A welding robot's wrist has a round service opening on each side, over a belt pulley. Each needs a lid.

- The opening is 100 mm across, in an aluminium wall 6 mm thick, with a 0.5 mm lead-in chamfer outside.
- Round it lies a flat seat 122 mm across. A notch 12 mm wide and 1.5 mm deep, centred 60 mm from the middle, takes a screwdriver.
- A running belt passes 10.7 mm behind the seat, and in the middle a spinning hub, 40 mm across, comes within 4.7 mm of it. Round the hub nothing may reach deeper than 9.5 mm.
- Outside, the lid may stand up to 8 mm proud.
- It goes on by hand and comes off with the screwdriver, again and again, with no loose fasteners.
- Weld spatter and dust land on it.
- 800 a year.

With no fasteners allowed, the cap has to snap in, so it needs a springy plastic. I choose PEEK, turned from bar; 800 a year doesn't call for a mould.

The crown is 118 mm across. It covers most of the seat and part of the notch, so the screwdriver gets under its rim. It rises to 5 mm in the middle.

A full skirt would be too stiff to snap, so a 9.525 mm cutter parts it into four fingers, 10 mm wide and 1.2 mm thick. They reach 9.3 mm deep, clear of the belt. Each barb stands 0.4 mm beyond the hole's edge. Over 6.4 mm of finger that is a strain of 1.5 x 1.2 x 0.4 / 6.4² = 1.8 %, which PEEK takes repeatedly. I estimate 70 N to push it on.

The barb's holding side slopes at 45° and meets the wall's back edge at 6 mm. So the cap sits without play, and still lets go when prised.

Weld spatter decides the material. Acetal would bear the 1.8 % too, and go on with about 50 N, but it burns readily, with a flame that is hard to see. PEEK goes out by itself. Being stiffer, at 3.9 GPa against 2.8, it takes about 50 x 3.9 / 2.8 = 70 N to push on, which a hand still manages. Its bar costs many times as much as acetal's.

The model, in build123d:

```python
"""Wrist cap, turned from PEEK, which weld spatter doesn't set alight for long."""

import math
from collections import namedtuple
from build123d import *

SMALL_GRIP = 0.01
Wave = namedtuple("Wave", "size rated d flange pcd m body rear out_z end bore shaft out_d out_pcd out_n out_m in_d in_pcd grams")
J4_GEAR = Wave(25, 39, 115, 9, 102, 4, 90, 27.5, 21, 33.5, 29, 35, 76, 57, 12, 4, 42, 35.5, 2050)
J6_GEAR = Wave(17, 16, 84, 7, 74, 3, 64, 28.5, 20, 35.5, 19, 24, 54, 38, 12, 3, 32, 25.5, 1000)
JUNCTION = (-176, -68, 108, 200, 24)
SMALL_BEARING = (12, 24, 6)
J4_TUBE = (27, 23, -55.5)  # a tube elsewhere in the arm, which doesn't shape the cap: diameter, bore, end
COVER_WALL = 4
CAP_R, CAP_H, CAP_HOLE, CAP_BOSS = 59, 5, 100, (61, 2)
WRIST_R = 50
WRIST_NOSE = 77.5
J6_TUBE = (17.462, 12)
TUBE_BEARING = (15, 24, 5)
FLANGE_WALL = 8.5
GUIDE_SLEEVE = (9, 12, 44)
TUBE_GRIP = 0.04
_r, _end, _seat = (J4_TUBE[0] + TUBE_GRIP) / 2, J4_TUBE[2], J4_GEAR.out_z
J6_TUBE_Z = (-WRIST_NOSE - WRIST_R, J6_GEAR.out_z + FLANGE_WALL)
(_low, _top), _r, _bore, _seat, _journal = J6_TUBE_Z, J6_TUBE[0] / 2, J6_TUBE[1] / 2, TUBE_BEARING[0] / 2, (TUBE_BEARING[0] - SMALL_GRIP) / 2
_r = SMALL_BEARING[0] / 2
CAP_BARB, CAP_SKIRT, CAP_WALL, CAP_FINGER_W, CAP_CUTTER, _r, _grip = 0.5, 9.3, 1.2, 10, 9.525, CAP_HOLE / 2 - 0.1, COVER_WALL + CAP_BOSS[1]
CAP_GAP_R = _r - CAP_WALL / 2
CAP_GAP = 90 - math.degrees((CAP_FINGER_W + CAP_CUTTER) / CAP_GAP_R)  # the arc of the cutter's middle between two fingers
CAP_CROWN = (CAP_R - 1, 1.5), (0, CAP_H)
CAP_SPHERE = (CAP_CROWN[0][0] ** 2 / (CAP_H - CAP_CROWN[0][1]) + CAP_H - CAP_CROWN[0][1]) / 2
CAP_PROFILE = [(0, 0), (_r - CAP_WALL, 0), (_r - CAP_WALL, -CAP_SKIRT), (_r - 0.4, -CAP_SKIRT), (_r + CAP_BARB, -_grip - 0.8), (_r + CAP_BARB, -_grip - 0.4),
               (_r, 0.1 - _grip), (_r, 0), (CAP_R, 0), (CAP_R, 0.8), CAP_CROWN[0]]
_r, _low, _top = GUIDE_SLEEVE[0] / 2, *GUIDE_SLEEVE[1:]
_x0, _x1, _z0, _z1, _r = JUNCTION

with BuildPart() as cap:
    with BuildSketch(Plane.XZ):
        with BuildLine():
            Polyline(CAP_CROWN[1], *CAP_PROFILE)
            RadiusArc(*CAP_CROWN, -CAP_SPHERE)
        make_face()
    revolve(axis=Axis.Z)
    with BuildSketch():
        with PolarLocations(0, 4):
            SlotArc(Edge.make_circle(CAP_GAP_R, start_angle=-CAP_GAP / 2, end_angle=CAP_GAP / 2), CAP_CUTTER)
    extrude(amount=-CAP_SKIRT, mode=Mode.SUBTRACT)

result = cap.part
```
